The negative output of a rectifier, 200 A, is collected from two copper islands and brought to an M8 screw. Heights run from the heat sink; u runs from the screw's axis toward the positive terminal, v toward the AC side. Solder on the islands ends at 4.3 mm. Both islands cover v = -10.25 to 2, one from u = -10 to 23.5 and the other from 27.5 to 61. The near one also reaches v = 12.75 for u below 5.5, where a strap occupies it beyond v = 7. Positive conductors lie beyond v = 4 between u = 11.8 and 39.2; keep 2.5 mm away. The housing is lowered over this part before the nut goes in, and its deck is at 25.5 mm. Under the deck, round the screw's axis, hang the nut's boss, 16.5 mm across flats, down to 16.9 mm, and the well for the screw's tip, 12.2 mm across, down to 12.4 mm. The way out lies behind the axis, with its outer face at u = -11.5. Gel fills up to 16 mm and epoxy to 21.5 mm. The cable pulls 100 N upward, and the housing moves with 80 K swings.

One strip of 1.6 mm half-hard copper, cut and bent in a progressive die and then nickel-plated, reaches both islands. The tab stands upright to pass the deck and is folded over the nut afterwards, at an inside radius of 1.6 mm. It is 20.5 mm wide with a 9 mm hole.

Below the epoxy, the leg turns into an 11 mm level arm before it drops to the near island. That arm flexes as the housing moves, and spares the solder. It is 16.25 mm wide, so 200 A has 26 mm².

Half the current goes on to the far island over a bridge 11.25 mm wide that rises 3 mm between the feet. Its edge at v = 1.5 keeps 2.5 mm from the positive conductors. The feet have about 117 and 103 mm² of solder.

The epoxy grips some 200 mm² of the leg and its 17.5 mm wide neck, or 0.5 MPa at 100 N.

The model, in build123d:

```python
"""Minus terminal, drawn about its screw's axis: x is v, y is u, and z = 0 is the heat sink."""

from math import hypot, pi
from build123d import *

FIX_X = 93
FIX_Y = 48
BUSH_D = 8.5
BASE_T = 3
DOME_R = 4500
DECK_Z = 25.5
POLE_X = 25.5
DC_Y = 15.5
DC_TAB = dict(width=20.5, neck=17.5, back=11.5, tip=10.3, hole=9)
TERMINAL_T = 1.6
TAB_R = 1
TAB_NOTCH = 3.3
FOLD_R, NEUTRAL = 1.6, 0.38  # one thickness, the least for plated strip; neutral fibre in a bend
STEP = 5.9
BEND_R = 1.3
OUTLINE_R = 0.4
MINUS_ARM = 11
ROOT_Z, SHOULDER_Z = 16.5, 20  # the neck's root and the shoulder, both in the epoxy
BRIDGE_L, BRIDGE_RISE, MINUS_FOOT = 26, 3, 10
TILE_L = 37
TILE_W = 55
TILE_T = 0.63
TILE_PITCH = 37.5
FOIL_T = 0.3
MARGIN = 1.75
GAP = 2.5
MINUS_BAND_Y = 13.5
OUTER_CHIP_Y = -7.5
STRAP_REACH = 16
SOLDER, LAND = 0.1, 0.5  # a soldered joint's thickness (up to 0.3 under the substrates), and the free copper round a foot
COPPER_L, COPPER_W = TILE_L - 2 * MARGIN, TILE_W - 2 * MARGIN
DISH_Z = BASE_T - (hypot(FIX_X, FIX_Y) + BUSH_D) ** 2 / (8 * DOME_R)
FOIL_Z = DISH_Z + hypot(TILE_PITCH + COPPER_L, COPPER_W) ** 2 / (8 * DOME_R) + SOLDER
ISLAND_Z = FOIL_Z + FOIL_T + TILE_T
SOLDER_Z = ISLAND_Z + FOIL_T + SOLDER
FOOT_Z = SOLDER_Z + TERMINAL_T / 2
TAB_Z = DECK_Z + TERMINAL_T
FOLD_ALLOWANCE = pi / 2 * (FOLD_R + NEUTRAL * TERMINAL_T)
HEEL_Z = DECK_Z + TAB_NOTCH - TERMINAL_T - 2 * FOLD_R + FOLD_ALLOWANCE  # where a tab widens, while it stands upright


def leg_y(tab):
    return TERMINAL_T / 2 - tab["back"]


def strip(path, thickness, radius, width):
    """Strip bent along a middle line of (y, z) corners, with an inside radius at each."""
    with BuildPart() as part:
        with BuildSketch(Plane.YZ):
            with BuildLine():
                if len(path) > 2:
                    FilletPolyline(*path, radius=radius + thickness / 2)
                else:
                    Line(*path)
            trace(line_width=thickness)
        extrude(amount=width / 2, both=True)
    return part.part


BOW_Z, TOE_Y = FOOT_Z + STEP, COPPER_W / 2 - LAND
DC_LEG = leg_y(DC_TAB)
NEAR_TOE, FAR_HEEL = POLE_X - BRIDGE_L / 2, POLE_X + BRIDGE_L / 2
MINUS_BOW = [(DC_LEG, SHOULDER_Z), (DC_LEG, BOW_Z), (DC_LEG + MINUS_ARM, BOW_Z), (DC_LEG + MINUS_ARM, FOOT_Z)]
MINUS_BRIDGE = [(NEAR_TOE, FOOT_Z), (NEAR_TOE + BRIDGE_RISE, FOOT_Z + BRIDGE_RISE),
                (FAR_HEEL - BRIDGE_RISE, FOOT_Z + BRIDGE_RISE), (FAR_HEEL, FOOT_Z), (FAR_HEEL + MINUS_FOOT, FOOT_Z)]
BAND_X = DC_Y - MINUS_BAND_Y - LAND
MINUS_STRIPS = [(MINUS_BOW + MINUS_BRIDGE, DC_Y - TOE_Y, BAND_X),
                ([*MINUS_BOW, (POLE_X - (TILE_PITCH + GAP) / 2 - LAND, FOOT_Z)], BAND_X, DC_Y - OUTER_CHIP_Y - STRAP_REACH - LAND)]
folded = True
tab = DC_TAB
strips = MINUS_STRIPS
folded = folded

y, z = leg_y(tab), TAB_Z - TERMINAL_T / 2
heel = TAB_NOTCH - tab["back"]
if folded:
    neck, seat = [(heel, z), (y, z), (y, ROOT_Z)], Plane((0, heel, z))
else:
    neck, seat = [(y, HEEL_Z), (y, ROOT_Z)], Plane((0, y, HEEL_Z), x_dir=(1, 0, 0), z_dir=(0, -1, 0))
with BuildPart() as part:
    add(strip(neck, TERMINAL_T, FOLD_R, tab["neck"]))
    for path, left, right in strips:
        add(Pos((left + right) / 2, 0) * strip(path, TERMINAL_T, BEND_R, right - left))
    # The outline's corners are the edges that run through the thickness
    corners = (part.edges() - part.edges().filter_by(Axis.X)).filter_by(lambda edge: abs(edge.length - TERMINAL_T) < 0.001)
    fillet(corners.filter_by_position(Axis.Z, 0, DECK_Z), OUTLINE_R)
    with BuildSketch(seat):
        RectangleRounded(tab["width"], tab["tip"] - heel, TAB_R, align=(Align.CENTER, Align.MIN))
        with Locations((0, -heel)):
            Circle(tab["hole"] / 2, mode=Mode.SUBTRACT)
    extrude(amount=TERMINAL_T / 2, both=True)

result = part.part
```
